The rear shell of a guide robot's head. Datum: floor under the base's centre; x left, y rear, z up.

- It meets the face shell along a curve through the crown (0, 28, 1498), cheeks (±92, 4, 1398) and chin (0, 11, 1293), with a 0.6 gap.
- Rearmost point no further than y = 235.
- Head bracket: two 4.2 mm screws, driven rearward and 10° upward, enter at (±16, 175, 1410).
- Two rubber pads, 10 mm across, bear under the crown at (±24, 68), z = 1496.5. A hand presses down there with 100 N.
- Neck cover: 46.5 radius, flaring downward, centred at y = 90, enters from below at z = 1314.
- Ear lenses: 48 across, 10 deep, centred (±89, 94, 1418), toed 8° to the rear.
- 600 a year.

A hand on the head shouldn't bend a thin shell, and here it needn't: the two pads stand right under the crown and take the 100 N. That leaves the skull as a cover, so I mould it in ABS with a 3 mm wall and paint it. The crown between the pads is still to be tested.

The shell is a deep cup, open toward the face. It leaves the mould along a line tilted 10° upward to the rear. The two screw bosses lie along the same line, so they need no slide of their own. They are cored for 4.2 mm thread-forming screws, and no fixing shows outside.

The neck's opening and the ear seats face other ways and do need slides. The neck opening is an oval with half axes of 48 and 49 mm, which leaves about 1.5 mm at the sides and rear of the neck cover. In front the opening's tilt and the cover's flare bring them closer: at the lower edge only about 0.5 mm is left, so they clear, but narrowly. Behind each ear seat is a separate crescent-shaped opening.

CAD program (CadQuery, mm):

```python
"""Skull."""

import math
import cadquery as cq
from cadquery import Vector

SIDES = (1, -1)
REAR = 1
WALL, DRAFT, SEAM, TAPE = 3, 1, 0.6, 0.1
PILOT = {2.2: 1.7, 2.9: 2.3, 4.2: 3.3}
SLOT_DRAFT = 0.6
NECK_Y = 90
NECK_R = 47
HEAD_SEAM = [(0, 28, 1498), (35, 26, 1494), (63, 20, 1481), (82, 10, 1457), (90, 3, 1427), (92, 4, 1398), (89, 21, 1377), (84, 32, 1353), (66, 26, 1321), (38, 15, 1299), (0, 11, 1293)]
SKULL_Y, SKULL_Z, SKULL_TILT = 213, 1424, 10
EAR_AT = (89, 94, 1418)
EAR_TOE = 8
EAR_D = 48
THROAT_Z, THROAT = 1314, (NECK_R + 1, NECK_R + 2)  # the skull's opening for the neck: its height and half axes
CRESCENT = (22, 31, 41, 53)  # tips behind and above the ear's middle, inner and outer reach
HEAD_Z = 1425
BRACKET_T = 3
BRACKET_REACH = 172
SKULL_SCREW = (16, 18)


def ring(half, count=36):
    """A smooth closed outline through the points of half and their mirror images in X."""
    knots = [Vector(*p) for p in [*half, *[(-x, y, z) for x, y, z in half[-2:0:-1]]]]
    weight = lambda t: math.sin(len(knots) * t) / math.tan(t) / len(knots) if abs(t) > 1e-9 else 1
    return [sum((p * weight(math.pi * (i / count - k / len(knots))) for k, p in enumerate(knots)), Vector()) for i in range(count)]


def band(*guides, steps=8):
    """Rings that flow from the first guide to the last, drawn toward the ones between."""
    n = len(guides) - 1
    shares = [[math.comb(n, k) * (i / steps) ** k * (1 - i / steps) ** (n - k) for k in range(n + 1)] for i in range(steps + 1)]
    return [[sum((p * w for p, w in zip(points, share)), Vector()) for points in zip(*guides)] for share in shares]


def inset(rings, depth):
    """The same skin, moved inward by depth along its normals."""
    def rate(line, k):
        if k in (0, len(line) - 1):
            way = 1 if k == 0 else -1
            return (line[k + way] * 4 - line[k] * 3 - line[k + 2 * way]) * way
        return line[k + 1] - line[k - 1]

    n, columns, half = len(rings[0]), list(zip(*rings)), len(rings) // 2
    normals = [[((r[(j + 1) % n] - r[j - 1]) * 8 - r[(j + 2) % n] + r[j - 2]).cross(rate(columns[j], i)).normalized() for j in range(n)] for i, r in enumerate(rings)]
    middle = sum(rings[half], Vector()) * (1 / n)
    inward = math.copysign(1, sum((middle - p).dot(v) for p, v in zip(rings[half], normals[half])))
    return [[p + v * (inward * depth) for p, v in zip(r, row)] for r, row in zip(rings, normals)]


def squared(rings, rim):
    """An inner skin that starts level with the outer rim, along Y."""
    return [[Vector(p.x, q.y, p.z) for p, q in zip(rings[0], rim)], *rings[1:]]


def loop(points):
    return cq.Edge.makeSpline(points, periodic=True, parameters=list(range(len(points) + 1)))


def skin_face(rings):
    """One face through all the rings."""
    edges = [loop(r) for r in rings]
    if len(edges) == 2:
        return cq.Face.makeRuledSurface(*edges)
    body = cq.Solid.makeLoft([cq.Wire.assembleEdges([e]) for e in edges])
    return next(f for f in body.Faces() if f.geomType() != "PLANE")


def sewn(*skins):
    """A solid of skins that follow one another, each a list of rings, between two flat caps."""
    caps = [cq.Face.makeFromWires(cq.Wire.assembleEdges([loop(r)])) for r in (skins[0][0], skins[-1][-1])]
    return cq.Solid.makeSolid(cq.Shell.makeShell([skin_face(rings) for rings in skins] + caps))


def cup(outer, inner):
    """A shell between two skins that run from its rim to its flat floor."""
    return sewn(outer[::-1], [outer[0], inner[0]], inner)


def plug(rings, way):
    """All that a skin holds, run on past its rim along way."""
    far = max(p.dot(way) for p in rings[0]) + 10
    return sewn([[p + way * (far - p.dot(way)) for p in rings[0]], rings[0]], rings)


def head_seam(end):
    return [p + Vector(0, end * SEAM / 2, 0) for p in ring(HEAD_SEAM, 40)]


SKULL_WAY = Vector(0, math.cos(math.radians(SKULL_TILT)), math.sin(math.radians(SKULL_TILT)))


def skull_skin(depth):
    seam = head_seam(REAR)
    temple = [Vector(p.x * 0.98, 105, p.z + (105 - p.y) * SKULL_WAY.z / SKULL_WAY.y - (p.z - 1450) * 0.035) for p in seam]
    guide = lambda y, wide, high: [Vector(p.x * wide, y, SKULL_Z + (p.z - SKULL_Z) * high) for p in seam]
    rings = band(seam, temple, guide(182, 1, 0.85), guide(SKULL_Y - 1, 0.56, 0.52), guide(SKULL_Y, 0.1, 0.1), steps=14)
    rings = squared(inset(rings, depth), seam)
    return [*rings[:-1], [Vector(p.x, SKULL_Y - depth, p.z) for p in rings[-1]]]


EARS = [cq.Plane(origin=(side * EAR_AT[0], *EAR_AT[1:]),
                 xDir=(-side * math.sin(math.radians(EAR_TOE)), math.cos(math.radians(EAR_TOE)), 0),
                 normal=(side * math.cos(math.radians(EAR_TOE)), math.sin(math.radians(EAR_TOE)), 0)) for side in SIDES]
X, Y = Vector(1, 0, 0), Vector(0, 1, 0)


def post(at, way, d, length):
    """A drafted column that starts d across and grows along way."""
    return cq.Workplane(obj=cq.Solid.makeCone(d / 2, d / 2 + length * math.tan(math.radians(DRAFT)), length, at, way))


def pilot(at, way, screw, length):
    """The cored hole for a thread-forming screw; it narrows along way."""
    r, slope = PILOT[screw] / 2, math.tan(math.radians(SLOT_DRAFT))
    return cq.Workplane(obj=cq.Solid.makeCone(r, r - length * slope, length, at, way))


def boss(at, way, screw, length=60):
    """From its end to the wall."""
    return post(at, way, PILOT[screw] + 4.2, length).cut(pilot(at, way, screw, length))


SKULL_DOWN = Vector(0, SKULL_WAY.z, -SKULL_WAY.y)
SKULL_SCREWS = [Vector(side * SKULL_SCREW[0], BRACKET_REACH, HEAD_Z + BRACKET_T) + SKULL_DOWN * SKULL_SCREW[1] for side in SIDES]


def skull_hollows():
    """The neck's opening, and on each side the ear's seat and the crescent behind it."""
    back, high, inner, outer = CRESCENT
    neck = (
        cq.Workplane(cq.Plane(origin=(0, NECK_Y, THROAT_Z), xDir=X, normal=SKULL_DOWN))
        .workplane(offset=-25)
        .ellipse(THROAT[0] - 0.4, THROAT[1] - 0.4)
        .workplane(offset=25 + 110)
        .ellipse(THROAT[0] + 1.8, THROAT[1] + 1.8)
        .loft()
    )
    hollows = [neck]
    for side, plane in zip(SIDES, EARS):
        crescent = (
            cq.Workplane(plane)
            .workplane(offset=-WALL)
            .moveTo(back, high)
            .threePointArc((inner, 0), (back, -high))
            .lineTo(back + 4, -high - 1)
            .threePointArc((outer, 0), (back + 4, high + 1))
            .close()
        )
        seat = cq.Workplane(plane).workplane(offset=-WALL).ellipse(EAR_D / 2 + 0.6, EAR_D / 2 + TAPE)
        for outline in (crescent, seat):
            hollow = cq.Solid.extrudeLinear(outline.val(), [], X * (side * 80))
            hollows.append(cq.Workplane(obj=hollow).translate((-side * 14, 0, 0)))
    return hollows


skull = cq.Workplane(obj=cup(skull_skin(0), skull_skin(WALL)))
inside = cq.Workplane(obj=plug(skull_skin(WALL / 2), Y * -1))
for at in SKULL_SCREWS:
    skull = skull.union(boss(at, SKULL_WAY, 4.2).intersect(inside))
for hollow in skull_hollows():
    skull = skull.cut(hollow)

result = skull
```
